On a toy quadcopter's camera the owner tilts the lens by finger, and it must stay where it is put. Design the housing that tilts; 100,000 a year. All sizes are from the tilt axis.

- Image sensor: body 7 x 7 x 3.5 mm, with a 6 mm barrel 1.6 mm long in front and a 2.4 mm lens that stands out another 0.5 mm. It is glued in from behind, on a flexible lead.
- The bay is 16.6 mm wide at its narrowest. Each side has a 3.2 mm round eye, open to 10 mm from the middle.
- Round each eye is a pocket, 5.3 mm across, for a 3 x 1 mm O-ring. The pockets' bottoms are 18.1 mm apart; the rings need about 15% squeeze.
- Tilt: level to 60 degrees down. At the lowest angle nothing may reach 8.6 mm below the axis, where the craft stands on the ground.
- The lens must not touch the ground or a finger laid flat on it.

Friction holds the angle, so the width comes from the rings: 18.1 - 2 x 0.85 = 16.4 mm, which squeezes each 1 mm cord by 15% and leaves 0.1 mm a side in the bay.

The box is 10 mm high and 7.5 mm deep, in ABS, with a front wall of 1.2 mm. Its trunnions are 3 mm across and reach 9.9 mm from the middle, so they fill the eyes. The mould parts through them, which gives round pins without slides.

The back is open for the sensor. A 6.2 mm bore centres the barrel, and a 2.6 mm window lets the lens see out. A round nose, 1.6 mm tall, surrounds the barrel and ends 7.1 mm from the axis, 0.7 mm beyond the lens, so a flat finger meets the nose first. Its edge is rounded by 1 mm. At 60 degrees down it reaches 8.0 mm below the axis, so it stays above the ground.

The part in CadQuery (millimetres):

```python
"""Lens head."""

import math
import cadquery as cq

HEAD_WALL = 1.2
DRAFT = 0.7  # degrees
FIT = 0.1  # play on each side of a moulded seat
HEAD = (16.4, 10, 7.5)
HEAD_BACK = 2
NOSE = (9, 1.6)
TRUNNION = 3
CHEEK, CHEEK_T = HEAD[0] / 2 + 0.2, 1.6


def make_lens_head():
    """Looks along +z; it tilts about x."""
    (w, h, deep), front = HEAD, HEAD[2] - HEAD_BACK
    outline = cq.Sketch().rect(w, h).vertices().fillet(1.2)
    head = cq.Workplane("XY").placeSketch(outline).extrude(front, taper=1)
    head = head.faces(">Z").edges().fillet(1)

    back = cq.Workplane("XY", origin=(0, 0, -HEAD_BACK)).placeSketch(outline).extrude(HEAD_BACK)
    trunnions = cq.Workplane("YZ").circle(TRUNNION / 2).extrude(CHEEK + CHEEK_T - 0.1, both=True)

    nose_r, nose_h = (NOSE[0] - 0.6) / 2, NOSE[1] + 0.5
    nose = cq.Workplane(obj=cq.Solid.makeCone(nose_r + 0.16 * nose_h, nose_r, nose_h, cq.Vector(0, 0, front - 0.5)))

    head = head.union(back).union(trunnions).union(nose)
    head = head.faces(">Z").edges().fillet(1)

    # the cavity is drafted toward the open back
    depth = HEAD_BACK + 1 + front - HEAD_WALL
    spread = 2 * depth * math.tan(math.radians(DRAFT))
    cavity = (
        cq.Workplane("XY", origin=(0, 0, -HEAD_BACK - 1))
        .rect(w - 2 * 1.35 + spread, h - 2 * 1.3 + spread)
        .extrude(depth, taper=DRAFT)
    )
    seat = cq.Workplane("XY").circle((6 + 2 * FIT) / 2).extrude(front + NOSE[1] - HEAD_WALL)
    aperture = cq.Workplane("XY").circle(2.6 / 2).extrude(front + NOSE[1] + 1)
    return head.cut(cavity).cut(seat).cut(aperture)


result = make_lens_head()
```
